Design the switch blade for a ten-pole meter test block: 100,000 a year, all alike. It carries 30 A from hinge to jaw, and 600 A for one second, in damp boxes at -30 to 60 °C.

Millimetres from the pivot, blade level:

- Hinge: 4 mm rivet, cheeks 1.6 apart, pressed together with 240 N. A ledge 6 to 7.5 behind and 3.5 below stops the blade at 144°.
- Jaw: sprung lips, almost touching when empty, 28.7 to 41.3 ahead, from 10.6 below to 3 above. Shut is 5° below level.
- Shorting clip, on three poles: a 1.5 neck 12.8 to 22.3 ahead, starting 9.5 above. The blade must enter it before leaving the jaw. A tab 20.8 ahead and 19.5 above stops it at 32°.
- Handle: foot 8.7 above, centred 36.5 ahead; slot 6.5 x 1.7, 10.6 deep; 2.5 pin 4.7 above the foot. Crews push with 40 N, up to 59 from the pivot.

The order of contact sets the width. With 5.5 mm each side of the pivot, the back at 11° is 22.3 tan 11° + 5.5 / cos 11° = 9.9 mm up, inside the neck. The lower edge leaves the jaw only at about 17°.

The blade is blanked from 1.6 mm hard copper strip to fill the hinge, and nickel plated against damp. Two ground bevels thin the lower edge to 0.7 mm, so it wedges the lips apart. They run out in a notch, which leaves 8.5 x 1.6 = 13.6 mm², or 2.2 A/mm² at 30 A.

The pivot end is round, because a square corner would reach 7.8 mm and strike the ledge. A heel on the back lands flat on that ledge at 144°. There, 40 N x 59 / 6.75 = 350 N presses on 1.6 x 1.5 mm, about 146 MPa, which hard copper stands.

The tang is 10.2 mm long, shorter than its slot, so the handle seats on the shoulder beside it.

The model, in FreeCAD:

```python
"""Blade, laid flat: x from the pivot to the tip, y up toward the handle, z across from mid-thickness."""

import FreeCAD as App
import Part
from FreeCAD import Vector
from math import radians, sin, tan

WINDOW_Y = (2.2, 7.2)
PIN_D = 2.5
PIN_Y = sum(WINDOW_Y) / 2
BLADE_T = 1.6
BLADE_W = 11
BLADE_L = 36.5
PIVOT_HOLE = 4.2
NOTCH_X, NOTCH_W, NOTCH_DEPTH, BEVEL_W, BEVEL_ANGLE = 23.5, 6, 2.5, 1.5, 17
HANDLE_Y, TANG_W = 8.7, 6.4
TANG_L = 10.2
SHOULDER = 1.5
TANG = [(TANG_W / 2, 0, 0), (TANG_W / 2, TANG_L, 0.8)]
OPEN = 144
HEEL_X, HEEL_L, HEEL_H = 1.6, 7.5, 2.4  # at OPEN the heel's face lies level on the hinge's ledge
EDGE_Y, PIVOT_ROUND = BLADE_W / 2, 5.4
BLADE_OUTLINE = [
    (-EDGE_Y, EDGE_Y, PIVOT_ROUND), (-EDGE_Y, -EDGE_Y, PIVOT_ROUND),
    (NOTCH_X - NOTCH_W / 2, -EDGE_Y, 0.8), (NOTCH_X - NOTCH_W / 3, NOTCH_DEPTH - EDGE_Y, 2),
    (NOTCH_X + NOTCH_W / 3, NOTCH_DEPTH - EDGE_Y, 2), (NOTCH_X + NOTCH_W / 2, -EDGE_Y, 0.8),
    (BLADE_L, -EDGE_Y, 0.8),
    *[(BLADE_L + x, HANDLE_Y + y, r) for x, y, r in TANG], *[(BLADE_L - x, HANDLE_Y + y, r) for x, y, r in TANG[::-1]],
    (BLADE_L - TANG_W / 2 - SHOULDER, HANDLE_Y, 0.8), (BLADE_L - TANG_W, EDGE_Y, 1.5),
    (HEEL_X + HEEL_L, EDGE_Y, 3), (HEEL_X - HEEL_H / tan(radians(OPEN)), EDGE_Y + HEEL_H, 1), (HEEL_X, EDGE_Y, 0.8)]


def rounded(corners):
    """The face inside corners (x, y, radius)."""
    points = [Vector(x, y, 0) for x, y, _ in corners]
    arcs = []  # start, middle and end of the round at each corner
    for i, (x, y, radius) in enumerate(corners):
        point = points[i]
        back = (points[i - 1] - point).normalize()
        ahead = (points[(i + 1) % len(points)] - point).normalize()
        half = back.getAngle(ahead) / 2
        reach = radius / tan(half)
        middle = point + (back + ahead).normalize() * (radius / sin(half) - radius)
        arcs.append((point + back * reach, middle, point + ahead * reach))

    edges = []
    for i, (start, middle, end) in enumerate(arcs):
        if corners[i][2]:
            edges.append(Part.Arc(start, middle, end).toShape())
        edges.append(Part.LineSegment(end, arcs[(i + 1) % len(arcs)][0]).toShape())
    return Part.Face(Part.Wire(edges))


face, land = BLADE_T / 2, BLADE_T / 2 - BEVEL_W * tan(radians(BEVEL_ANGLE))
blade = rounded(BLADE_OUTLINE).translated(Vector(0, 0, -face)).extrude(Vector(0, 0, BLADE_T))
pivot_hole = Part.makeCylinder(PIVOT_HOLE / 2, BLADE_T + 2, Vector(0, 0, -face - 1))
pin_hole = Part.makeCylinder(PIN_D / 2, BLADE_T + 2, Vector(BLADE_L, HANDLE_Y + PIN_Y, -face - 1))
blade = blade.cut(pivot_hole).cut(pin_hole)

# Entry bevels from the notch to the tip
for side in (1, -1):
    profile = Part.makePolygon([
        Vector(NOTCH_X, -EDGE_Y, side * land),
        Vector(NOTCH_X, BEVEL_W - EDGE_Y, side * face),
        Vector(NOTCH_X, -EDGE_Y, side * face),
        Vector(NOTCH_X, -EDGE_Y, side * land)])
    blade = blade.cut(Part.Face(profile).extrude(Vector(BLADE_L, 0, 0)))

result = blade.removeSplitter()
Part.show(result)
```
